- Guards the gap between a floating disc and the carrier below it, so that nothing gets caught as the disc sinks.
- Datum: the disc's axis and its underside; the arm leaves at 0°.
- Disc: Ø318, with six M3 threads, 7 deep, on Ø308 at 30°, 90° and so on.
- Carrier: its top lies 6 below the datum while the disc is free, or 7 from 72 off the axis toward the arm, and its underside 16 below. The disc can sink the whole 6. The carrier reaches to radius 136, and at the arm it runs out to the disc's edge.
- Arm with cover: 76.3 wide. The disc can shift 1.5 sideways against arm and carrier, and turn a little too, so that at the arm its rim moves up to 2.4 sideways.
- Must not stand out beyond the disc's edge.
- Clean room next to a furnace; wiped with alcohol. 120 a year.

The guard must hide a gap of 6 mm, or 7 toward the arm, and move with the disc, so it is a ring under the disc's rim. At 10 deep it covers the gap and overlaps the carrier by 4 with the disc free, or by 3 toward the arm.

Outside it is flush with the disc at Ø318. It is 10 wide, which leaves 13 to the carrier, far more than the 1.5 of shift. At the arm it is open over 82. Cover and movement together need 81.1.

In this opening the skirt can't guard the gap, since the carrier runs out to the disc's edge: the disc can close on it from 7 to 1, and a fingertip or a wipe can be caught. A lip on the carrier must guard it instead. The carrier's designer is asked to cut its end back to radius 158 and to weld a lip to it: 1 mm 304 sheet, 76 wide, bent to an inside radius of 158 about the disc's axis, from 10 below the datum to 2 above it. The disc's designer is asked to cut its rim back to radius 156 over the 82 of the opening, through its full height, so that it can sink past the lip; this leaves 2.4 of wall beside the O-ring's groove. The lip then ends flush with the disc's edge at Ø318. It clears the rim by 2, where the disc shifts 1.5, and each end of the skirt by 3, where that moves 2.4. The skirt's opening suits the lip as it is. Until carrier and disc are both changed, the gap at the arm stays unguarded.

The ring is cut by laser from 10 mm 304 plate in one piece, so there is no joint to trap dirt. Rolled bar would have to be bent true and flattened. Six holes are then milled, with counterbores 6.5 wide and 3.4 deep, so the M3 heads lie sunk. M3 x 12 screws reach 5.4 into the disc. The ring is polished and passivated for wiping. It weighs about 0.7 kg.

CAD program (CadQuery, mm):

```python
"""Skirt. z = 0 is its underside, 10 below the datum; its top lies against the disc."""

import cadquery as cq

CLEAR = {2: 2.4, 3: 3.4, 4: 4.5, 5: 5.5, 6: 6.6, 8: 9}
COUNTERBORE = {3: (6.5, 3.4), 4: (7.5, 4.4), 5: (9.5, 5.4), 6: (11, 7)}  # across, deep
ARM_W = 74
DISC_D = 318
SKIRT_T, SKIRT_W, SKIRT_GAP = 10, 10, ARM_W + 8  # under the disc's rim, it guards the gap in which the disc floats; it is open at the arm

skirt = (
    cq.Workplane("XY")
    .circle(DISC_D / 2)
    .circle(DISC_D / 2 - SKIRT_W)
    .extrude(SKIRT_T)
    .cut(cq.Workplane("XY").box(DISC_D, SKIRT_GAP, SKIRT_T, centered=(False, True, False)))
    .faces("<Z")
    .workplane(origin=(0, 0, 0))
    .polarArray((DISC_D - SKIRT_W) / 2, 30, 360, 6)
    .cboreHole(CLEAR[3], *COUNTERBORE[3])
)

result = skirt
```
